Please design the stub shaft that turns a camera cradle about its tilt axis. A belt pulley sits at its outer end and the cradle's hanger at its inner end.

Take the pulley's inner face as zero and measure inward. The pulley has an 8 mm bore and a 4 mm web, with four M3 x 8 screws on an 18 mm circle. Its belt runs 5 mm outside zero. The shaft passes through a 13.5 mm hole from 18.5 to 25.5 mm. A bearing, 8 mm bore and inner ring 10.6 mm across, fills 25.5 to 30.5 mm. A loose spacer follows, up to the hanger, which has an 8 mm bore and fills 48.5 to 58.5 mm. A 3 mm spring pin crosses at 53.5 mm.

Peak torque is 4.5 N m, with 87 N of belt pull. 500 a year.

All the tilt torque goes through this shaft, so it is turned from 7075 bar. Across the pin hole, the weakest section in torsion, 4.5 N m gives about 70 MPa. Each side of the pin takes 4,500 / 8 = 563 N in shear.

The belt pulls outside the bearing. At the bearing's middle, where the 8 mm journal bends most, its moment is 87 N x 33 mm = 2.9 N m, or 57 MPa. Outboard of the bearing I therefore keep 10.5 mm diameter, which also makes a shoulder that touches only the inner ring and clears the 13.5 mm hole by 1.5 mm all round.

A 26 mm flange, 4 mm thick, takes the pulley's screws in tapped holes; the 8 mm screws end flush with its back. A 3 mm long pilot centres the pulley's bore. The inner 33 mm is plain 7.99 mm, so bearing, spacer and hanger slide on from one end.

The model, in FreeCAD:

```python
"""Drive shaft."""

import math

import FreeCAD as App
import Part
from FreeCAD import Vector

CLAMP_H = 14
LEAD_IN = 0.4
ARM_Y = 114
TILT_BEARING = (8, 16, 5, 10.6)  # 688-2RS
TILT_BEARING_Y = 108
HANGER_Y = 80
HANGER_T = 10
PIN_D = 3
TILT_SPACER_D = 10.5
TILT_FLANGE_D, TILT_FLANGE_T, TILT_PCD, TILT_PILOT = 26, 4, 18, 3
SERVO_EAR_T = 2.5
PINION_Z = 13
TILT_PULLEY_Y = ARM_Y + CLAMP_H - SERVO_EAR_T + PINION_Z
SLIDE = 0.01


def turned(profile):
    """A body of revolution about z from (radius, z) corners."""
    points = [Vector(r, 0, z) for r, z in profile]
    face = Part.Face(Part.makePolygon(points + points[:1]))
    return face.revolve(Vector(0, 0, 0), Vector(0, 0, 1), 360)


DRIVE_SHAFT_L = TILT_PULLEY_Y - HANGER_Y
STUB_L = TILT_BEARING_Y + TILT_BEARING[2] - HANGER_Y  # from the hanger's inner face through the bearing
STUB_R = (TILT_BEARING[0] - SLIDE) / 2


def drive_shaft_profile():
    """From the flange's face, at z = 0, to the end that enters the hanger."""
    seat = DRIVE_SHAFT_L - STUB_L
    return [(TILT_FLANGE_D / 2, 0), (TILT_FLANGE_D / 2, TILT_FLANGE_T), (TILT_SPACER_D / 2 + 1, TILT_FLANGE_T), (TILT_SPACER_D / 2, TILT_FLANGE_T + 1),
            (TILT_SPACER_D / 2, seat), (STUB_R, seat), (STUB_R, DRIVE_SHAFT_L - LEAD_IN), (STUB_R - LEAD_IN, DRIVE_SHAFT_L)]


def pilot_profile():
    r = TILT_BEARING[0] / 2 - 0.02
    return [(r - LEAD_IN, -TILT_PILOT), (r, LEAD_IN - TILT_PILOT), (r, 0)]


shaft = turned([(0, -TILT_PILOT), *pilot_profile(), *drive_shaft_profile(), (0, DRIVE_SHAFT_L)])

holes = []
for i in range(4):
    a = math.radians(90 * i)
    holes.append(Part.makeCylinder(1.5, TILT_FLANGE_T, Vector(TILT_PCD / 2 * math.cos(a), TILT_PCD / 2 * math.sin(a), 0)))
holes.append(Part.makeCylinder(PIN_D / 2, TILT_SPACER_D, Vector(0, -TILT_SPACER_D / 2, DRIVE_SHAFT_L - HANGER_T / 2), Vector(0, 1, 0)))

result = shaft.cut(holes)
Part.show(result)
```
